- Closes the top of a 690 V three-phase busbar and holds its three copper spines in place. One per busbar, 50,000 a year.
- Datum: middle of the body, z from the fork tips, sizes in mm.
- Tub below, in PA6-GF30 V0: rim at z 32.8, 221 × 14 outside, mouth 219 × 12. The joint must be permanent and closed all round.
- Spines: 1.5 thick, 185 long, z 24.5 to 32.7, at y 4.15, 0 and −4.15. Each has a top notch at mid-length, 1.5 wide and 2 deep, at x −13.5, 0 and 13.5 respectively. Copper must be free to grow towards its ends.
- The middle spine's necks, 5 wide and 45 apart, continue down to z 18.3. The tub's floor is at z 19 between its pockets; the pocket round each of these necks is 10 wide.
- A hand presses on top with 250 N, which must reach the spines.
- In a short circuit neighbouring spines repel with 3.1 N/mm.
- Surface path between phases: 10; gaps under 1.5 count as bridged.

With the spines only 2.65 mm apart, a plain lid can't give 10 mm of surface. Two dividers hang from the roof to z 19.3, with tongues to 18.3 beside the middle necks. They taper from 1.05 to 0.8 mm. The outer spines lie against a 9 mm skirt instead, 1.55 mm clear of the dividers, so that gap isn't bridged.

Crush ribs stand at ten stations, 22.5 mm apart; eight or nine of them reach each spine and bite it by 0.05 mm a side. Between them the short circuit bends the copper to about 42 MPa, and to 95 MPa at most where the middle spine's ends overhang the ribs. Three wedge keys, 0.05 mm a side oversize in the notches, fix the spines at mid-length only.

Moulding forms it all in one piece. It uses the tub's own plastic so that the two weld. A band 2 mm high and 0.4 mm a side larger than the mouth melts into the wall. The 1.2 mm roof sits 0.1 mm above the spines and lands on them under a push. Everything repeats when turned half round, so it fits either way.

The part in FreeCAD (millimetres):

```python
"""Carrier. The lid as moulded, with a channel for each spine under it. It fits either way round."""

import FreeCAD as App
import Part
from FreeCAD import Vector
from math import radians, tan

BREAKERS, BREAKER_PITCH, POLE_PITCH = 5, 45, 13.5
PHASES = (-1, 0, 1)  # poles from left to right; their spines from rear to front
LENGTH, DEPTH, HEIGHT = 221, 14, 34  # for a row of breakers 225 wide
RIM_Z = 32.8
CORNER_R = 1
WALL = 1
INSIDE_R = 0.5
DRAFT = 0.5
LID_INSET, LID_R = 0.15, 0.9
ROOF, TOP_PLAY, LEAD = 1.2, 0.1, 0.3
SKIRT, SKIRT_H, SKIRT_LEAD, SIDE_GAP, END_GAP = 0.95, 9, 0.2, 0.1, 0.3
WELD_H, WELD_BITE = 2, 0.4  # the bite into the housing's wall melts in the weld
CHANNEL_W, DIVIDER = 1.6, 1.05
DIVIDER_Z, TONGUE_Z, TONGUE_W = 19.3, 18.3, 9
RIB, RIBS, RIB_PITCH, RIB_LEAD, KNIFE, CRUSH = 1, 10, 22.5, 1, 0.4, 0.05
KEY_W = 1.5
KEY_H = 1.2
KEY_TAPER = 15
COPPER = 1.5
SPINE_H = 8.2
SLOPE = tan(radians(DRAFT))
MOUTH_L, MOUTH_D = LENGTH - 2 * WALL, DEPTH - 2 * WALL
ROOF_Z = HEIGHT - ROOF
SPINE_PITCH = MOUTH_D / 2 - SIDE_GAP - SKIRT - CHANNEL_W / 2


def rounded_rectangle(length, depth, radius, z):
    """A horizontal wire at height z, centred on the Z axis"""
    x, y = length / 2 - radius, depth / 2 - radius
    arcs = [Part.makeCircle(radius, Vector(cx, cy, z), Vector(0, 0, 1), start, start + 90)
            for cx, cy, start in ((x, y, 0), (-x, y, 90), (-x, -y, 180), (x, -y, 270))]
    edges = []
    for i, arc in enumerate(arcs):
        following = arcs[(i + 1) % 4]
        edges += [arc, Part.makeLine(arc.Vertexes[-1].Point, following.Vertexes[0].Point)]
    return Part.Wire(edges)


def hanging_block(length, depth, radius, height, lead):
    """A drafted block under the rim, with a chamfer round its lower end"""
    sections = []
    for drop, inset in ((0, 0), (height - lead, (height - lead) * SLOPE), (height, height * SLOPE + lead)):
        sections.append(rounded_rectangle(length - 2 * inset, depth - 2 * inset, radius - inset, RIM_Z - drop))
    return Part.makeLoft(sections, True, True)


def hanging_trapezoid(x, z, width, height):
    """A bar across the dividers, with its top at height z; width is that of its top"""
    low, high = width / 2 - height * SLOPE, width / 2
    y = -SPINE_PITCH
    profile = Part.makePolygon([Vector(x - low, y, z - height), Vector(x + low, y, z - height),
                                Vector(x + high, y, z), Vector(x - high, y, z),
                                Vector(x - low, y, z - height)])
    return Part.Face(profile).extrude(Vector(0, 2 * SPINE_PITCH, 0))


def tapered_block(length, width, height, taper):
    """A block that stands on the XY plane and narrows upwards on all sides"""
    x, y, inset = length / 2, width / 2, height * tan(radians(taper))
    block = Part.makeWedge(-x, 0, -y, -y + inset, -x + inset, x, height, y, y - inset, x - inset)
    return block.rotated(Vector(0, 0, 0), Vector(1, 0, 0), 90)


def crush_rib(span):
    """A cross rib under the roof, with a knife edge and its lead-in at each end"""
    flank = span / 2 - KNIFE
    sections = []
    for depth, edge in ((0, span / 2), (SPINE_H - RIB_LEAD, span / 2), (SPINE_H, span / 2 - LEAD)):
        half = RIB / 2 - depth * SLOPE
        points = ((0, -edge), (half, -flank), (half, flank), (0, edge), (-half, flank), (-half, -flank), (0, -edge))
        sections.append(Part.makePolygon([Vector(x, y, ROOF_Z - depth) for x, y in points]))
    return Part.makeLoft(sections, True, True)


skirt_l, skirt_d, skirt_z = MOUTH_L - 2 * END_GAP, MOUTH_D - 2 * SIDE_GAP, RIM_Z - SKIRT_H
room_l, room_d = skirt_l - 2 * SKIRT, skirt_d - 2 * SKIRT
flare = 2 * (ROOF_Z - TONGUE_Z) * SLOPE
grip = COPPER - 2 * CRUSH

# Flange with rounded top edges
outline = rounded_rectangle(LENGTH - 2 * LID_INSET, DEPTH - 2 * LID_INSET, CORNER_R, RIM_Z)
flange = Part.Face(outline).extrude(Vector(0, 0, HEIGHT - RIM_Z))
flange = flange.makeFillet(LID_R, [e for e in flange.Edges if e.CenterOfMass.z > HEIGHT - 0.01])

# Shear band for the ultrasonic weld
band = hanging_block(MOUTH_L + 2 * WELD_BITE, MOUTH_D + 2 * WELD_BITE, INSIDE_R + WELD_BITE, WELD_H, WELD_BITE)

# Skirt; it centres the band, and the gap round it traps the weld's flash
skirt = hanging_block(skirt_l, skirt_d, INSIDE_R, SKIRT_H, SKIRT_LEAD)

# Dividers, with a tongue beside each neck of the middle comb
dividers = [hanging_trapezoid(0, skirt_z, room_l - 2 * SKIRT, skirt_z - DIVIDER_Z)]
for i in range(BREAKERS):
    x = (i - (BREAKERS - 1) / 2) * BREAKER_PITCH
    dividers.append(hanging_trapezoid(x, DIVIDER_Z, TONGUE_W, DIVIDER_Z - TONGUE_Z))
part = flange.multiFuse([band, skirt] + dividers).removeSplitter()

# Three channels with lead-ins
outer_w = room_d / 2 - CHANNEL_W / 2 - DIVIDER
outer_y = (room_d - outer_w) / 2
for y, width in ((-outer_y, outer_w), (0, CHANNEL_W), (outer_y, outer_w)):
    channel = tapered_block(room_l + flare, width + flare, ROOF_Z - TONGUE_Z, DRAFT)
    part = part.cut(channel.translated(Vector(0, y, TONGUE_Z)))
part = part.removeSplitter()
part = part.makeChamfer(LEAD, [e for e in part.Edges
                               if e.CenterOfMass.z < DIVIDER_Z + 0.01
                               and e.BoundBox.XLength > 1
                               and abs(e.CenterOfMass.y) < COPPER])
part = part.makeChamfer(SKIRT_LEAD, [e for e in part.Edges
                                     if abs(e.CenterOfMass.z - skirt_z) < 0.01
                                     and e.BoundBox.XLength > room_l
                                     and abs(e.CenterOfMass.y) < (room_d + SKIRT) / 2])

# Crush ribs grip the spines and keep the outer ones off the dividers
details = []
for span, pitch in ((SPINE_PITCH - grip, SPINE_PITCH), (SKIRT, 2 * SPINE_PITCH + grip + SKIRT)):
    rib = crush_rib(span)
    for i in range(RIBS):
        x = (i - (RIBS - 1) / 2) * RIB_PITCH
        for y in (-pitch / 2, pitch / 2):
            details.append(rib.translated(Vector(x, y, 0)))

# A wedge key sets each comb on its pole at mid-length, and leaves its ends free to grow
key = tapered_block(KEY_W + 2 * (CRUSH + TOP_PLAY * tan(radians(KEY_TAPER))), CHANNEL_W + DIVIDER, KEY_H, KEY_TAPER)
key = key.rotated(Vector(0, 0, 0), Vector(1, 0, 0), 180)
for phase in PHASES:
    details.append(key.translated(Vector(phase * POLE_PITCH, -phase * SPINE_PITCH, ROOF_Z)))

result = part.multiFuse(details).removeSplitter()
Part.show(result)
```
